- The crawler's half of its tether connector; sealed, and pulled with up to 1,000 N.
- Datum: the hull's tail face, outward.
- Hull: 22 mm bore through a 12 mm wall; four M4 threads on a 37 mm circle at 45 degrees.
- Pin insert: 14 mm across, −7 to 7, with a 10 mm boss to −10 and a 3 mm wide lug reaching 6.3 mm from the centre. Its pins end at 13.
- Plug when seated: sealing nose 20 mm across, from 8, O-ring at 12 to 14; guide 22.45 mm, from 16.5 to 28; a 4 mm wide key from 18 to 26, reaching 12.7 mm from the centre.
- The plug's nut: M28 × 1.5, from 21 to 28.
- The key must engage before thread and contacts.
- Mated and parted daily, in dirt. 100 a year.

Daily plugging in grit would wear an aluminium thread, so the socket is turned from 303 stainless.

A spigot with an O-ring seals it in the hull, and a 46 mm flange takes the four screws, 250 N each at full pull. The thinnest ring, 25.6 mm outside and 22.5 inside, has 117 mm² and sees under 9 MPa.

The shell runs out to 28 mm, so the pins stand 15 mm deep, safe from knocks. Its bore steps from 22.5 to 20 mm at 16, and the plug's O-ring meets its sealing bore only near the end of the stroke.

A slot 4.1 mm wide is milled through the mouth and thread, back to 17.5. The plug's key enters it 10 mm before the seat, the nut starts at 7, and the pins come last. A small keyway behind the insert, in line with the slot, sets the pins to the key.

The model, in CadQuery:

```python
"""Tail socket. z = 0 lies on the hull's tail; the thread is M28 x 1.5. Its slot takes the plug's key, and its keyway clocks the insert."""

import cadquery as cq

CLEAR = {2: 2.4, 3: 3.4, 4: 4.5, 5: 5.5, 8: 9}
SLIP = 0.04
TAIL_BORE = 22
TAIL_PCD = 37
TAIL_FLANGE = 46
TAIL_THREAD = 28
TAIL_L = 28
PLUG_NOSE = 20
INSERT_D = 14
MATE_AT = 7
TAIL_SPIGOT = 10
TAIL_WIRES = 10
TAIL_MOUTH = 22.5
TAIL_STEP = 16
LUG_W = 3
PLUG_KEY_W = 4
PLUG_KEY_L = 8
PLUG_KEY_AT = 22
TAIL_THREAD_L = 10


def half(*corners):
    """Half the section of a round piece, from corners (r, z) or (r, z, chamfer)."""
    spots, points = [cq.Vector(c[0], c[1]) for c in corners], []
    for k, (corner, spot) in enumerate(zip(corners, spots)):
        beside = (spots[k - 1], spots[(k + 1) % len(spots)])
        points += [spot + (other - spot).normalized() * corner[2] for other in beside] if len(corner) > 2 else [spot]
    return cq.Workplane("XZ").polyline(points).close()


def key_seat(z, length, floor, width):
    """The outline of a key's seat in a shaft, at its floor."""
    return cq.Workplane("YZ", origin=(floor, 0, z)).slot2D(length, width, 90)


TAIL_NECK, TAIL_SLOT_W, TAIL_SLOT_TO, LUG_TO = TAIL_THREAD - 2.4, PLUG_KEY_W + 0.1, PLUG_KEY_AT - PLUG_KEY_L / 2 - 0.5, 6.5

r, groove, thread, wires, root = (TAIL_BORE - SLIP) / 2, TAIL_BORE / 2 - 1.15, TAIL_THREAD / 2, TAIL_WIRES / 2, TAIL_L - TAIL_THREAD_L

socket = half(
    (wires, -TAIL_SPIGOT), (r, -TAIL_SPIGOT, 0.5), (r, -6), (groove, -6), (groove, -4), (r, -4), (r, 0),
    (TAIL_FLANGE / 2, 0, 0.3), (TAIL_FLANGE / 2, 5, 0.5), (TAIL_NECK / 2, 5), (TAIL_NECK / 2, root),
    (thread, root), (thread, TAIL_L, 0.9), (TAIL_MOUTH / 2, TAIL_L, 0.4), (TAIL_MOUTH / 2, TAIL_STEP),
    (PLUG_NOSE / 2, TAIL_STEP, 0.6), (PLUG_NOSE / 2, MATE_AT),
    (INSERT_D / 2, MATE_AT), (INSERT_D / 2, -MATE_AT), (wires, -MATE_AT),
).revolve(360, (0, 0), (0, 1))

slot = key_seat(TAIL_L, 2 * (TAIL_L - TAIL_SLOT_TO), PLUG_NOSE / 2, TAIL_SLOT_W).extrude(thread)
keyway = cq.Workplane("XY", origin=(0, 0, -TAIL_SPIGOT)).box(
    LUG_TO, LUG_W, TAIL_SPIGOT - MATE_AT, centered=(False, True, False)
)
socket = socket.cut(slot).cut(keyway)

socket = (
    socket.copyWorkplane(cq.Workplane("XY", origin=(0, 0, TAIL_L)))
    .polarArray(TAIL_PCD / 2, 45, 360, 4)
    .hole(CLEAR[4])
)

result = socket
```
